Needed at 120 a year, this part props up an equipment platform on the moving carriage of a welding robot. It stands on a welded foot plate whose top is 12 mm above the carriage and which has a 12 mm vent hole in its middle, with M10 cap screws 52 mm to each side; above, it meets the underside of a joist 50 mm wide, flat between corners of 8 mm radius, 288 mm over the carriage. The platform overhangs, so one prop may take 10 kN in compression.

Ten kilonewtons on a prop this short is a light load, so joints and stock decide the section. I use square hollow section 50 × 50 × 4 mm in S235. Its area is 695 mm², which gives 14 N/mm².

The width equals the joist's, so two walls of the post stand right under the side walls of the joist and carry most of the load past its thin underside. They do so only through the weld: under the joist's rounded corners a square end leaves a gap, 1 mm at the inner face of these walls and 8 mm at the outer, and the weld must fill it on both sides. With a 4 mm throat over the 34 mm between the post's own corners, the two seams have 272 mm², and 10 kN gives 37 N/mm². On the foot plate the 16 mm screw heads begin 44 mm from the centre. The tube ends at 25 mm, which leaves 19 mm for the weld and the key.

The length is 288 − 12 = 276 mm, with both ends sawn square. Joist and plate close the tube when it is welded; the plate's vent lets the hot air out, so the post needs no hole of its own.

The part in CadQuery (millimetres):

```python
"""Post, upright along z; z = 0 is the top of its foot plate, 12 mm above the carriage."""

import cadquery as cq

GROUND = 0.5
BEAM_H = 210
BEAM_LOW = 24
BEAM_TOP = BEAM_LOW + BEAM_H
SEAT_T = 25 - GROUND
SEAT_TOP = BEAM_TOP + SEAT_T
GUIDE_HEIGHT = 70
CARRIAGE_T = 30
CARRIAGE_LOW = SEAT_TOP + GUIDE_HEIGHT - GROUND
CARRIAGE_TOP = CARRIAGE_LOW + CARRIAGE_T
TUBE, TUBE_WALL = 50, 4
DECK_Z = 702
DECK_T = 6
FRAME_Z = DECK_Z - DECK_T - TUBE / 2
POST_FOOT = (70, 140, 12)


def box_tube(w, h, wall, r, length):
    outer = cq.Workplane("XY").rect(w, h).extrude(length).edges("|Z").fillet(r)
    inner = (
        cq.Workplane("XY")
        .rect(w - 2 * wall, h - 2 * wall)
        .extrude(length)
        .edges("|Z")
        .fillet(r - wall)
    )
    return outer.cut(inner)


tube = box_tube(TUBE, TUBE, TUBE_WALL, 2 * TUBE_WALL, FRAME_Z - TUBE / 2 - CARRIAGE_TOP - POST_FOOT[2])

result = tube
```
